The front left arm of our quadcopter is a channel open from below. This piece closes it and is also the landing leg. Datum: x along the arm from its fold axis, z up from the arm's flat underside.

- Channel: 3.6 mm wide to x 13, widening to 8.6 mm by x 20.
- Arm's underside: flat all across only beyond x 36. Nearer the fold hub (radius 5 mm), which leans, it is the higher of that flat and a plane through z 1.77 on the fold axis. The plane falls 0.068 mm per mm of x and rises 0.123 mm per mm of y.
- Motor cup: 17.2 mm bore at x 74.5; the underside of its floor is at z 3.6.
- Arm bosses for 1.7 mm screws: x 27 and 53, ends at z 2.6.
- Two M1.6 × 4 motor screws, driven from below at (71.75, ±4.76), may clamp this piece too. The motor's threads start at z 4.8.
- Motor leads leave the cup on its inboard side.
- Two things inside the arm reach down to z 1.3: the head of the third motor screw at (80, 0), under a boss 3.5 mm across, and the arm lamp's seat, from x 37.6 to 42.4 on the −y side.
- Ground: z −31.

A hard landing brings 20 N. The rotor here turns clockwise, and assemblers must be able to tell that by touch. Annual quantity: 100,000.

Cover and leg are one ABS injection moulding, which saves a joint exactly where the landing load enters.

The cover is a 1.1 mm plate that follows the channel. The leg stands under the motor and tapers from 7 × 9.4 mm at the root to 3.6 × 5.2 mm at the ground. It is hollow from above, to avoid a thick, sinking lump, with 2.5 mm left solid at the tip.

A landing pushes the leg up into the cup. A skirt 17 mm across and 1 mm thick, with the two motor screws' bosses, carries that push to the cup's floor, so the plate along the arm does not. The leg stands inside the skirt, so the 1.1 mm plate in the cup bends between them. Its widest bridge is about 4.1 mm. A quarter of the 20 N there, on a 7 mm width, gives 5 × 4.1 / (7 × 1.1² / 6) = 15 MPa; ABS yields at about 40. The skirt is open inboard for the leads.

The two motor screws clamp the leg. Their wells lie just inboard of its root, so a screwdriver passes beside it. Two more screws hold the plate along the arm, with sunk heads.

A 0.4 mm pip under the plate marks the clockwise rotor.

CAD program (build123d, mm):

```python
"""Left leg cover. The origin lies on the fold axis, 1.77 above the brief's datum: the arm's flat underside is at z = -1.77."""

import math
from functools import cache
from build123d import *

WALL = 1.2
DRAFT = 1.0
RIB_DRAFT = 0.6
GAP = 0.1  # between mouldings that sit side by side
END_PLAY = 0.15
CLEAR_D = 2.0
WELL_D = 4.0
RAKE = 8
BELLY_Z = 10.5
FLOOR_Z = 35
HUB_R = 5
CUP_D = 19.6
MOTOR_SEAT = 4.8
COVER_T = 1.1
NECK_CHANNEL = 3.6
FLARE = 20
COVER_WELL_H = 2.6
SKIRT_T = 1
MOTOR_SCREW_Z = 2.6
ARMS = {
    "front": dict(pivot=(23.3, -23.2, FLOOR_Z + WALL + END_PLAY), sweep=-29, length=74.5, base=31, neck=19, flank=HUB_R, cover=5.8, hollow=12, flare=13.2, screws=(27, 53),
                  beam=[(9.5, 7, 6.2), (12, 10.6, 8.4), (17, 11, 9.9), (63, 11, 8.9), (69, 11, 8.2)], ramp=[(-20, 0)]),
    "rear": dict(pivot=(23.5, 31.5, BELLY_Z + WALL + END_PLAY), sweep=29.5, length=69.5, base=21, neck=10, flank=4.7, cover=13, hollow=9.2, flare=16, screws=(26, 48),
                 beam=[(6.9, 7, 1.7), (7.5, 8.2, 2.7), (8.1, 9, 4), (8.6, 9.3, 5.6), (9.2, 9.4, 6.7), (12, 9.6, 7.1), (17, 10, 8.7), (58, 10, 9), (64, 10, 8.2)],
                 ramp=[(-20, -9), (1.9, -9), (11.3, 0.4), (15, 0.4), (17, 0)]),
}
LEG_ROOT, LEG_TIP = (3.2, -1.5, 7, 9.4), (3.6, -3.2, 3.6, 5.2)  # centre from the motor's axis, length along and across the arm
MOTOR_PCD = 11
PIP_D = 1.6
PIP_H = 0.4
ARM_PIP_X = 37
BODY = Rot(RAKE, 0, 0)
FAR = 150


def tan(angle):
    return math.tan(math.radians(angle))


def polar(r, angle):
    return r * math.cos(math.radians(angle)), r * math.sin(math.radians(angle))


def rect(x0, x1, y0, y1, r=0):
    return [(x0, y0, r), (x1, y0, r), (x1, y1, r), (x0, y1, r)]


def centred(x, y, w, h, r=0):
    return rect(x - w / 2, x + w / 2, y - h / 2, y + h / 2, r)


def outline(points, inset=0.0, least_r=0.25):
    """The face inside corners (x, y[, radius]), drawn in by inset."""
    if sum(a[0] * b[1] - b[0] * a[1] for a, b in zip(points, [*points[1:], points[0]])) < 0:
        points = points[::-1]
    spots, corners = [Vector(*p[:2]) for p in points], []
    for k, p in enumerate(spots):
        u, v = (p - spots[k - 1]).normalized(), (spots[(k + 1) % len(spots)] - p).normalized()
        turn = math.atan2(u.cross(v).Z, u.dot(v))
        inward = Vector(-(u + v).Y, (u + v).X).normalized()
        p += inward * (inset / math.cos(turn / 2))
        if len(points[k]) > 2 and points[k][2]:
            r = max(points[k][2] - inset * math.copysign(1, turn), least_r)
            leg = r * abs(math.tan(turn / 2))
            corners.append((p - u * leg, p + inward * math.copysign(r / math.cos(turn / 2) - r, turn), p + v * leg))
        else:
            corners.append((p,))
    edges = []
    for corner, following in zip(corners, [*corners[1:], corners[0]]):
        edges += [Edge.make_three_point_arc(*corner)] if len(corner) > 1 else []
        edges.append(Edge.make_line(corner[-1], following[0]))
    return Face(Wire(edges))


def drafted(points, start, end, draft=DRAFT, inset=0.0, plane=Plane.XY):
    """The outline at start, extruded to end; it narrows on the way by draft, or widens if that is negative."""
    foot, way = plane.offset(start), plane.z_dir * math.copysign(1, end - start)
    prism = Solid.extrude(foot * outline(points, inset, 0.25 + abs(end - start) * tan(max(draft, 0))), way * abs(end - start))
    walls = [face for face in prism.faces() if abs(face.normal_at().dot(way)) < 0.5]
    return prism.draft(walls, Plane(foot.origin, z_dir=way), draft) if draft else prism


def post(at, d, start, end, draft=RIB_DRAFT, plane=Plane.XY):
    """A round boss, or the pin for a hole: d across at start, narrowing toward end."""
    height = abs(end - start)
    foot = Plane(plane.from_local_coords((*at[:2], start)), x_dir=plane.x_dir, z_dir=plane.z_dir * math.copysign(1, end - start))
    return Solid.make_cone(d / 2, d / 2 - height * tan(draft), height, foot) if draft else Solid.make_cylinder(d / 2, height, foot)


def side_profile(line, to_z, plane=Plane.YZ):
    """All that lies between a line seen from the side and the level to_z."""
    return drafted([*line, (line[-1][0], to_z), (line[0][0], to_z)], -FAR, FAR, 0, plane=plane)


FRONT_VIEW = Plane.XZ  # sketches in x and z; its normal points to -y


def open_angle(end):
    """The arm's bearing about its fold axis, from abeam."""
    return math.degrees(math.atan(tan(ARMS[end]["sweep"]) * math.cos(math.radians(RAKE))))


def arm_place(end, side=1):
    x, y, z = ARMS[end]["pivot"]
    return Pos((BODY * Pos(side * x, y, z)).position) * Rot(0, 0, 90 - side * (90 - ARMS[end]["sweep"]))


def arm_base(end):
    """The cup's underside, in the arm's own frame."""
    return ARMS[end]["base"] - arm_place(end).position.Z


def hub_plane(end):
    return Plane(arm_place(end).inverse() * BODY * Pos(ARMS[end]["pivot"]) * Rot(0, 0, open_angle(end)))


@cache
def under_arm(end, lift=0.0):
    """All that lies below the arm: the hub's plane, then the ramp and the flat underside."""
    arm, base = ARMS[end], arm_base(end)
    with BuildPart() as below:
        add(side_profile([(x, base + z) for x, z in (*arm["ramp"], (FAR, 0))], -FAR, FRONT_VIEW))
        add(drafted(rect(-40, 2.4 * arm["neck"], -60, 60), 0, -60, 0, plane=hub_plane(end)))
    return Pos(0, 0, lift) * below.part


def channel(end, start, narrow, full):
    """The arm's open underside, seen from below, by its half widths: narrow in the neck, where the arm bends most."""
    arm = ARMS[end]
    half = [(start, narrow), (arm["flare"], narrow), (arm["flare"] + (full - narrow) / tan(FLARE), full), (arm["length"], full)]
    return [*((x, -y) for x, y in half), *reversed(half)]


def motor_screws(end):
    return [(ARMS[end]["length"] + x, y) for x, y in (polar(MOTOR_PCD / 2, 120 * k) for k in range(3))]


def leg_screws(end):
    """The motor's two inboard screws also clamp a leg."""
    return motor_screws(end)[1:] if end == "front" else []


@cache
def left_cover(end, clockwise=False):
    arm, base = ARMS[end], arm_base(end)
    with BuildPart() as part:
        add(drafted(channel(end, HUB_R + 0.6, NECK_CHANNEL / 2 - GAP, arm["beam"][-1][1] / 2 - WALL), base - 8, base + 6, 0, GAP + 0.05))
        add(post((arm["length"], 0), CUP_D - 2 * WALL - 2 * GAP, base - 8, base + 6, 0))
        add(under_arm(end, COVER_T), mode=Mode.INTERSECT)
        split(bisect_by=Plane.YZ.offset(arm["cover"]))
        for x in arm["screws"]:
            add(post((x, 0), WELL_D + 1.8, base, base + COVER_WELL_H, DRAFT))
        if end == "front":  # a skirt in the cup, open for the leads, takes the leg's load
            motor, top, skirt = (arm["length"], 0), base + MOTOR_SEAT - WALL, CUP_D - 2 * WALL - 2 * GAP
            ring = post(motor, skirt, base + COVER_T, top, DRAFT) - post(motor, skirt - 2 * SKIRT_T, base + COVER_T, top, -RIB_DRAFT)
            add(ring - drafted(centred(arm["length"] - skirt / 2, 0, 6, 4), base + COVER_T, top, -DRAFT))
            add([post(at, WELL_D + 1.5, base + COVER_T, top, DRAFT) for at in leg_screws(end)])
        add(under_arm(end), mode=Mode.SUBTRACT)
        if clockwise:
            add(post((ARM_PIP_X, 0), PIP_D + 1, base, base - PIP_H, 30))
        for x in arm["screws"]:
            add([post((x, 0), WELL_D, base - 1, base + COVER_WELL_H - COVER_T), post((x, 0), CLEAR_D, base, base + COVER_WELL_H, 0)], mode=Mode.SUBTRACT)
        for at in leg_screws(end):
            add([post(at, WELL_D - 0.4, base, base + MOTOR_SCREW_Z), post(at, CLEAR_D, base, base + MOTOR_SEAT, 0)], mode=Mode.SUBTRACT)
        if end == "front":
            floor = base - arm["base"]
            section = lambda leg, z, wall: Pos(arm["length"], 0, z) * outline(centred(*leg, leg[2] * 0.42), wall)
            loft([section(LEG_ROOT, base, 0), section(LEG_TIP, floor, 0)], ruled=True)
            fillet(part.edges().group_by(Axis.Z)[0], 0.8)
            loft([section(LEG_ROOT, base + COVER_T, COVER_T), section(LEG_TIP, floor + 2.5, COVER_T)], ruled=True, mode=Mode.SUBTRACT)
    return part.part


result = left_cover('front', clockwise=True)
```
